Design the piece that stiffens the rear trestle of a belt-driven feed extruder and holds the front belt's idler. Take the trestle's centreline at floor level as datum. Two posts of 40 mm angle have their outer faces 92 mm to each side and flat front flanges 40 mm wide. They run from a rail's top at 40 mm height to the underside of a top bar at 306 mm. The idler turns on an M10 bolt, with its wheel's middle 75 mm in front of the posts' flanges. Its axis must be adjustable through three places: 15 mm left at 121 mm height for a slack belt, 15 mm left at 161 mm for a new one, and 35 mm right at 184 mm for a worn one. The belt presses on it with up to 300 N. The engine shakes the trestle at 30 and 60 Hz. We build 100 machines a year, with one of these in each.

One flat plate can do both jobs. It is 6 mm S235, laser cut, so the outline and a curved slot cost no extra set-up, and it is welded to the front flanges of the posts.

The diagonal is 40 mm wide and runs at 60 degrees from the top of the left post to the foot of the right one. That turns the open rectangle between the posts into triangles, so it can't lean sideways.

The idler's three places don't lie on a straight line, so its slot is an arc through them, 11 mm wide for the M10 bolt. The diagonal alone is too narrow for it. A lug of 100 × 100 mm surrounds the slot and leaves at least 10 mm of plate outside it.

The belt's 300 N acts 69 mm in front of the plate and twists it with about 21 N m. The lug therefore laps the right post by 10 mm and is welded there, which gives the twist a second support.

The part in CadQuery (millimetres):

```python
"""Brace. The rear trestle's diagonal, with a lug that laps the right post; the idler's slot curves away under the belt's tight strand."""

from math import radians, sin, tan
import cadquery as cq

ANGLE = 40
PLATE = 6
TOP_Z, HALF = 312, 92  # height of the top bar's upper face, and half the width over the posts
UNDER_Z = TOP_Z - PLATE
LEG_SLOPE = 60
M10_HOLE = 11
IDLER_X, IDLER_Z, IDLER_LUG, IDLER_LUG_AT = -15, 161, 100, (27, -6)
IDLER_TRACK = [(0, -40), (0, 0), (50, 23)]  # the idler's places for a slack, a new and a worn belt

slope, wide = tan(radians(LEG_SLOPE)), ANGLE / sin(radians(LEG_SLOPE))
idler = cq.Workplane("XY", origin=(IDLER_X, IDLER_Z, 0))

lug = idler.center(*IDLER_LUG_AT).rect(IDLER_LUG, IDLER_LUG).extrude(PLATE).edges("|Z").fillet(10)
track = (
    idler.moveTo(*IDLER_TRACK[0])
    .threePointArc(*IDLER_TRACK[1:])
    .offset2D(M10_HOLE / 2)
    .extrude(PLATE)
)

brace = (
    cq.Workplane("XY")
    .polyline([
        (-HALF, UNDER_Z),
        ((UNDER_Z - ANGLE) / slope - HALF, ANGLE),
        (HALF, ANGLE),
        (HALF, UNDER_Z - (2 * HALF - wide) * slope),
        (wide - HALF, UNDER_Z),
    ])
    .close()
    .extrude(PLATE)
    .union(lug)
    .cut(track)
)

result = brace
```
